The wall panels of an outdoor equipment house stand on a concrete slab that is often wet. Each has an aluminium outer skin, with timber posts and foam behind it. This part closes the foot of a 985 mm wide panel.

- It must keep posts and foam 10 to 15 mm above the concrete; they are cut to suit.
- Measured from the panel's left end, the skin's folded edges leave 982.5 mm free, from 1.3 to 983.7 mm. From the skin's inner face to the panel's back is 38 mm. The skin's folds have an inside radius of 4 mm.
- A post of 76 × 38 mm stands at each end, with foam between them.
- Snow on the roof puts up to 2 kN on one post.
- Standing water, frost, -34 to 45 °C. It must not rot, or carry water up to the timber.
- Needed: 120 a year.

Timber on wet concrete soaks up water from its end grain, so something that neither rots nor wicks has to lie between them. A solid strip of ABS does that, and it conducts far less heat than a metal channel would.

It is 12 mm high, within the range asked for, and milled from sheet of that thickness; a laser would melt and char ABS this thick, and give off poisonous fumes. It is 974.5 mm long, which leaves 4 mm to the skin's fold at each end, and 38 mm deep, so that it ends flush with the panel's back. I bed it in sealant on the slab and in the skin, which takes up any unevenness and shuts out draught and water.

The gaps at its ends let it grow and shrink. ABS grows by about 0.09 mm per metre and degree, the aluminium skin by 0.023. From 20 to 45 °C a strip from fold to fold would so gain 0.98 × 0.067 × 25 = 1.6 mm on a skin that leaves it no room, and at -34 °C it would be 3.6 mm short and tear the sealant at its ends. I fill the 4 mm at each end with an elastic sealant that takes 50% movement; it has to take 1.8 mm, or 45%. Each post still rests on 72 of its 76 mm. The strip's ends also slide by about 2 mm along the skin and the slab, and a thin bed that sets would tear there; so the bed must be a solvent-free butyl sealant, which stays plastic.

The corners are rounded to 5 mm, because square ones would ride on the skin's 4 mm inside radius as soon as the strip grows or lies off centre. All four are alike, so the strip can't be put in the wrong way round.

Strength is no concern: 2000 N on the 72 × 38 mm that is left under a post is 0.7 MPa.

CAD program (build123d, mm):

```python
"""Wide sole. Bedded in sealant on the pad and in the skin, it shuts the panel's foot and keeps studs and foam off the wet concrete.
Seen from outside, x runs from the panel's left end and y up from the concrete; the skin's outer face is at z = 0, and the strip lies behind it, toward -z."""

from build123d import *

LENGTH = 3250
SKIN = 1.27
FOAM = 38
WALL_T = SKIN + FOAM
CORNER_LONG = 270
CORNER_SHORT = 167
LEAF_W = 914
JAMB_RIGHT = LENGTH - CORNER_LONG
JAMB_LEFT = JAMB_RIGHT - 2 * LEAF_W
PANEL_W = JAMB_LEFT - CORNER_SHORT
STUD_R = 5
SOLE_H = 12
SOLE_GAP = 4  # at each end, for elastic sealant: ABS grows and shrinks more than the skin
X = Vector(1, 0, 0)
Y = Vector(0, 1, 0)
ALONG_Y = Plane((0, 0, 0), X, Y)


def oblong(x0, x1, y0, y1):
    """Corners counter-clockwise; the edges are bottom, right, top, left."""
    (x0, x1), (y0, y1) = sorted((x0, x1)), sorted((y0, y1))
    return [(x0, y0), (x1, y0), (x1, y1), (x0, y1)]


def outline(points, on=Plane.XY):
    """A sketch through corners (x, y) or (x, y, radius)."""
    if sum(a[0] * b[1] - b[0] * a[1] for a, b in zip(points, points[1:] + points[:1])) < 0:
        points = points[::-1]
    with BuildSketch(on) as sketch:
        Polygon(*[p[:2] for p in points], align=None)
        for x, y, radius in [p for p in points if len(p) == 3 and p[2]]:
            fillet(sketch.vertices().sort_by_distance((x, y))[0], radius)
    return sketch.sketch


def prism(points, z0, z1, on=Plane.XY, mode=Mode.ADD):
    extrude(outline(points, on.offset(z0)), z1 - z0, dir=on.z_dir, mode=mode)


def block(x0, x1, y0, y1, z0, z1, r=0, on=Plane.XY, mode=Mode.ADD):
    prism([(*p, r) for p in oblong(x0, x1, y0, y1)], z0, z1, on, mode)


width = PANEL_W

with BuildPart() as part:
    block(SKIN + SOLE_GAP, width - SKIN - SOLE_GAP, SKIN, WALL_T, 0, SOLE_H, STUD_R, ALONG_Y)

result = part.part
```
